Needed: the housing of a ball joint that lets a therapy applicator tilt at the end of an arm. Datum: the arm's end face on the joint's axis, outward positive, in mm.

- Arm end: Ø41, with an M8 thread. An M8 × 16 button-head screw (head Ø14) is driven from inside and needs 11 of thread. A 3 mm pin, pressed in here, stands 17.3 off the axis.
- Inside, from 5 outward: disc springs Ø35.5, 5.4 high, then a plastic liner, Ø47.9, for a 40 mm ball centred at 31.
- A collar, M52 × 1.5 from 33.5 to 40, closes the joint. Its shoulder, 57.7 across, stands at 42 and needs 1 of setting room.
- An M4 × 4 set screw with a brass tip must lock the collar's thread.
- Loads: 5 N·m across the joint, 700 N along it.
- Smooth outside, easy to wipe. 200 a year.

Arm end and collar differ in width, and the joint must wipe clean. A part of a 66 mm ball joins both: it starts 40.6 mm across at the arm and is 58.8 mm at the mouth. I turn it from 6061-T6 bar, then bore and thread it in soft jaws.

The floor is 5 mm thick, which leaves 16 − 5 = 11 mm of the M8 screw in the arm. The 48 mm bore guides the liner with 0.05 mm all round. A groove behind the M52 thread gives the threading tool its run-out. The mouth ends at 41, 1 mm short of the collar's shoulder.

The wall is 9 mm at the ball's widest place and 3.1 mm at the mouth. The set screw goes in where 5 mm remain, so it ends about flush with the surface. The pin's hole is 2.98 mm, for a press fit.

The model, in build123d:

```python
"""Ball housing. The arm's end face lies at z = 52, and z points outward."""

from build123d import *

NECK_Z = 52
BALL_R = 33
KEY_R = 17.3
COLLAR_Z, COLLAR_GAP = 94, 1  # the gap is the collar's room for setting
BALL_FLOOR = 57
SET_SCREW_Z = 89
BALL_TOP = COLLAR_Z - COLLAR_GAP
BALL = [(4.5, NECK_Z), (20.32, NECK_Z), (29.4, BALL_TOP, BALL_R), (26.3, BALL_TOP), (26, BALL_TOP - 0.3), (26, 86), (26.3, 86), (26.3, 83), (24, 83),
        (24, BALL_FLOOR + 2.5), (21.5, BALL_FLOOR), (4.5, BALL_FLOOR)]
PX = (1, 0, 0)
PY = (0, 1, 0)
PZ = (0, 0, 1)
NX = (-1, 0, 0)
UP = (Align.CENTER, Align.CENTER, Align.MIN)
CUT = Mode.SUBTRACT


def at(point, way=PZ):
    """A place whose z points this way."""
    return Location(Plane(point, x_dir=PY if way[0] else PX, z_dir=way))


def pegs(points, way, d, length, mode=Mode.ADD):
    with Locations(*(at(p, way) for p in points)):
        Cylinder(d / 2, length, align=UP, mode=mode)


def holes(points, way, d, depth):
    pegs(points, way, d, depth, CUT)


def lathe_section(profile):
    """Half a turned section from (radius, z) points; a third number is the radius of an arc to that point."""
    with BuildSketch(Plane.XZ) as sketch:
        with BuildLine():
            for a, b in zip(profile, [*profile[1:], profile[0]]):
                RadiusArc(a[:2], b[:2], -b[2]) if len(b) > 2 else Line(a[:2], b[:2])
        make_face()
    return sketch.sketch


with BuildPart() as part:
    revolve(lathe_section(BALL), Axis.Z)
    holes([(0, KEY_R, NECK_Z)], PZ, 2.98, BALL_FLOOR - NECK_Z)
    holes([(BALL_R, 0, SET_SCREW_Z)], NX, 4, 9)

result = part.part
```
